At the head of a haul truck's stair there is a small landing, nearly 5 m above the ground. One short edge of it needs a top rail with its own two uprights.

- Datum: the landing's floor at the left upright.
- Two round foot plates, 96 mm across and 8 mm thick, are welded to the floor 660 mm apart. The uprights stand on them.
- The hand rail's top must be at least 1,000 mm above the floor.
- A knee-high bar will be welded between the uprights at half height.
- A person falling against the rail pushes with 1 kN, level and outward.
- Hands slide along it in gloves, so no sharp corners or open ends at the top.
- 30 a year; the shop has a bending tool for 42 mm tube with a 100 mm radius.

Rail and uprights are one bent tube. That leaves no joints or open ends where hands run, and only the two feet to weld.

The tube is S355, 42 mm across with a 3 mm wall, bent twice to the shop's 100 mm radius. The legs' axes stand 660 mm apart, to suit the foot plates. The top's axis lies 1,030 mm above them, which puts the rail's upper side at 8 + 1,030 + 21 = 1,059 mm above the floor.

A push of 1 kN at the middle of the rail is shared by two legs: 500 N x 1.03 m = 515 N m at each foot. With a section modulus of 3,348 mm³ that is 154 MPa, less than half of yield. A push at one end falls mostly on the nearer leg. If that leg took all of it, 1,000 N x 1.03 m = 1,030 N m would give 308 MPa, still under the yield of 355 MPa.

The cut length along the axis is about 2,634 mm. Both ends are sawn square and sit flat on the foot plates.

The model, in OpenSCAD:

```openscad
/*
Landing hoop, drawn flat: x runs along the landing's edge and y up.

The origin is on the left leg's axis, on top of its foot plate, 8 mm above the landing's floor.
*/

$fn = 192;

RAIL_TUBE = [42, 3];
BEND_R = 100;
LANDING_GUARD = [-2550, -1890, 1030];

width = LANDING_GUARD[1] - LANDING_GUARD[0];
height = LANDING_GUARD[2];
eps = 0.01;

// Round bar bent along the hoop, its feet lengthened by extra.
module bent(d, extra = 0) {
    // Legs
    for (x = [0, width])
        translate([x, -extra, 0])
            rotate([-90, 0, 0])
                cylinder(d = d, h = height - BEND_R + extra + eps);

    // Top rail
    translate([BEND_R - eps, height, 0])
        rotate([0, 90, 0])
            cylinder(d = d, h = width - 2 * BEND_R + 2 * eps);

    // Bends: x of the centre, start angle
    for (bend = [[width - BEND_R, 0], [BEND_R, 90]])
        translate([bend[0], height - BEND_R, 0])
            rotate([0, 0, bend[1]])
                rotate_extrude(angle = 90)
                    translate([BEND_R, 0])
                        circle(d = d);
}

difference() {
    bent(RAIL_TUBE[0]);
    bent(RAIL_TUBE[0] - 2 * RAIL_TUBE[1], extra = 1);
}
```
